- The upper ends of a lift carriage's two side arms must not spread or lean when a load is reached out sideways. This part joins them.
- Datum: x back from the roller axes, y from the centreline.
- Arms: inner faces at y ±238, from x −42 to 125, ending 24 mm above the cross plate between them.
- Cross plate: front face at x 97, 12.7 mm thick; its top edge is free to carry the part.
- A chain crosshead passes vertically through this level: x −60 to 86, y ±77. Its guide column fills y ±85 as far back as x −13.
- Load: 25 kN sideways from a roller at x 0, 36 mm below, in either direction.
- Mast plates stand at x −70. Nothing limits the part rearward for 300 mm.
- 40 a year.

A straight bar between the arms would block the crosshead, so the tie is a yoke that runs round behind it. The gap is 200 mm wide, 23 mm clear of the crosshead on each side, and its bottom lies 7 mm behind the crosshead's rollers.

The thrust then takes a detour, and the bridge behind the gap bends. With 122 mm of depth there, 25 kN × 154 mm = 3.9 kN m gives 98 MPa, plus 13 MPa of direct stress. S355 plate 15.9 mm thick carries that without help from the cross plate. Corners of 25 mm radius keep the gap from starting cracks.

Two horns run forward past the roller axes, so each arm is welded along 160 mm, right where the thrust arrives. The plate rests on the cross plate's top edge and ends 8 mm below the arms' tops, which leaves a ledge for the upper weld.

The part in OpenSCAD (millimetres):

```openscad
// Carriage tie. The roller axes, the brief's x 0, lie at x 614.85 here; z 0 is the underside, on the cross plate's top edge.

$fn = 96;

T16 = 15.88;
ARM_Y = 238;
BACK_X = 712;
TIE_X = [580, 830];  // a yoke between the arms takes an upper roller's side thrust, 25 kN at full reach, round the crosshead
TIE_GAP = 100;
INNER_R = 25;

front = TIE_X[0];
rear = TIE_X[1];
half = [
    [BACK_X - 4, TIE_GAP],
    [front + 60, TIE_GAP],
    [front, ARM_Y - 60],
    [front, ARM_Y],
    [BACK_X + 28, ARM_Y],
    [rear, ARM_Y - 90]
];

module plate() {
    other_half = [for (i = [len(half) - 1 : -1 : 0]) [half[i][0], -half[i][1]]];

    // round the two inner corners of the yoke
    offset(r = -INNER_R)
        offset(delta = INNER_R)
            polygon(concat(half, other_half));
}

linear_extrude(height = T16)
    plate();
```
